In a fraction collector, a loose loop of PTFE tubing (1.6 mm outside) follows a sliding arm. It rolls in front of an upright panel and must never swing into the tube racks. Design the piece that holds it back. Sizes are from the panel's midline, its front face and the base.

- The tubing's moving end hangs 203 up and 8.3 ahead of the panel. It travels from 56.5 left to 133.5 right.
- The fixed end sits in a block 7 thick and 10 long, which this piece carries. The tubing leaves it to the right, 72 left of the midline and 135 up. The block's M3 screw hole is 5 further left and 7 higher.
- 240 mm of tubing hangs between the ends.
- The racks' rear edges are 28.8 ahead of the panel. Stay 10 clear of them.
- Behind the panel, a beam blocks heights from 130 to 138.
- Nothing may snag or scratch the tubing.
- Quantity: 300 a year.

A flat plate parallel to the panel is enough, since the loop only has to be kept in one plane. I laser-cut it from 1.2 mm DC01, tumble it so that no edge scratches the tubing, and powder-coat it.

It stands 14.8 mm ahead of the panel. That takes the 7 mm block and leaves the loop room to roll, and the plate's front stays 12.8 mm behind the racks. It spans 82 left to 76 right and 70 to 150 up. Top, bottom and ends are open, so the tubing enters and leaves freely.

With the arm far right, the tubing passes round the upper right corner. That corner has a 20 mm radius; the others have 4 mm.

Three 4.2 mm holes take clinched standoffs at heights of 78, 120 and 78 mm, so their screws can be reached from behind the panel below the beam. A fourth hole takes a clinch nut for the block's screw.

CAD program (build123d, mm):

```python
"""Line fence. It keeps the line's X loop out of the racks, whatever set the tubing has from its coil. Open above, below and at both ends.
Drawn flat: x runs from the panel's midline, y is the height above the base, and z points to the racks from the plate's back face, 14.8 ahead of the panel."""

from build123d import *

SHEET = 1.2
STANDOFF_D = 4.2
VALVE_Z = 143
PORT_Z = -8
LINE_Z = VALVE_Z + PORT_Z
ANCHOR_H = 10
ANCHOR_SCREW_Y = -7
FENCE_XS = (-82, 76)
FENCE_ZS = (70, 150)
FENCE_CORNER = 4
FENCE_SWEEP = 20
FENCE_STANDOFFS = [(-74, 78), (-74, 120), (68, 78)]  # clear of the loop, and under the X beam
FENCE_NUT_AT = (FENCE_XS[0] + ANCHOR_H / 2, LINE_Z - ANCHOR_SCREW_Y)


def between(us, vs, r=0, mode=Mode.ADD):
    """A rectangle in the open sketch, from edge to edge."""
    with Locations((sum(us) / 2, sum(vs) / 2)):
        if r:
            RectangleRounded(us[1] - us[0], vs[1] - vs[0], r, mode=mode)
        else:
            Rectangle(us[1] - us[0], vs[1] - vs[0], mode=mode)


def corners(sketch, *points):
    return [sketch.vertices().sort_by_distance(p)[0] for p in points]


(left, right), (low, high) = FENCE_XS, FENCE_ZS
with BuildPart() as fence:
    with BuildSketch() as outline:
        between(FENCE_XS, FENCE_ZS)
        fillet(corners(outline, (left, low), (left, high), (right, low)), FENCE_CORNER)
        fillet(corners(outline, (right, high)), FENCE_SWEEP)  # the line passes round this corner
        with Locations(*FENCE_STANDOFFS, FENCE_NUT_AT):
            Circle(STANDOFF_D / 2, mode=Mode.SUBTRACT)
    extrude(amount=SHEET)

result = fence.part
```
